Where a robot's anodised column, 104 mm in diameter, slides through the top of its body at up to 425 mm/s, a ring must keep the opening narrow so that a fan can draw air inwards. It must never scratch the column. Its seat is a pocket 112.8 mm across and 2 mm deep in a plate with a 107.2 mm bore; the seat is missing over about a quarter of the turn at the front. A 1.5 mm cover with a 110.5 mm hole lies on that plate. The yearly need is 150.

The ring shouldn't touch the column, but a slightly misplaced column may brush it. Acetal slides dry and is softer than the anodised skin, so it is the ring that wears. It is turned, which gives a round bore at this number without a mould.

The bore is 105.2 mm and leaves 0.6 mm round the column. A flange of 112.4 x 2 mm fills the pocket's depth and has 0.2 mm of play all round, so the ring can be centred before the cover holds it. Even pushed fully aside it leaves 0.4 mm, and 0.3 mm toward the front, where the pocket's wall is missing and the ring can move 0.29 mm before it meets the wall's ends.

A neck of 110 mm passes the cover's hole and ends 2 mm above the cover, as a rim against what lies there. Its wall of 2.4 mm stiffens the ring where the seat is missing. The upper edges are chamfered 0.5 mm.

CAD program (build123d, mm):

```python
"""Gap ring."""

import math
from build123d import *

LEAD_IN = 0.5
RING_BORE = 105.2
RING_NECK = 110
RING_FLANGE = 112.4
RING_T = 2
RING_H = 5.5


def corners(profile):
    """The points of a half section (r, z); a third number chamfers that corner."""
    points = []
    for k, (r, z, *size) in enumerate(profile):
        for other in (profile[k - 1], profile[(k + 1) % len(profile)]) if size else ():
            share = size[0] / math.dist((r, z), other[:2])
            points.append((r + (other[0] - r) * share, z + (other[1] - z) * share))
        if not size:
            points.append((r, z))
    return points


def half_section(profile):
    with BuildSketch(Plane.XZ) as section:
        with BuildLine():
            Polyline(*corners(profile), close=True)
        make_face()
    return section.sketch


RING_PROFILE = [(RING_BORE / 2, 0), (RING_FLANGE / 2, 0), (RING_FLANGE / 2, RING_T), (RING_NECK / 2, RING_T), (RING_NECK / 2, RING_H, LEAD_IN), (RING_BORE / 2, RING_H, LEAD_IN)]

with BuildPart() as ring:
    revolve(half_section(RING_PROFILE), Axis.Z)

result = ring.part
```
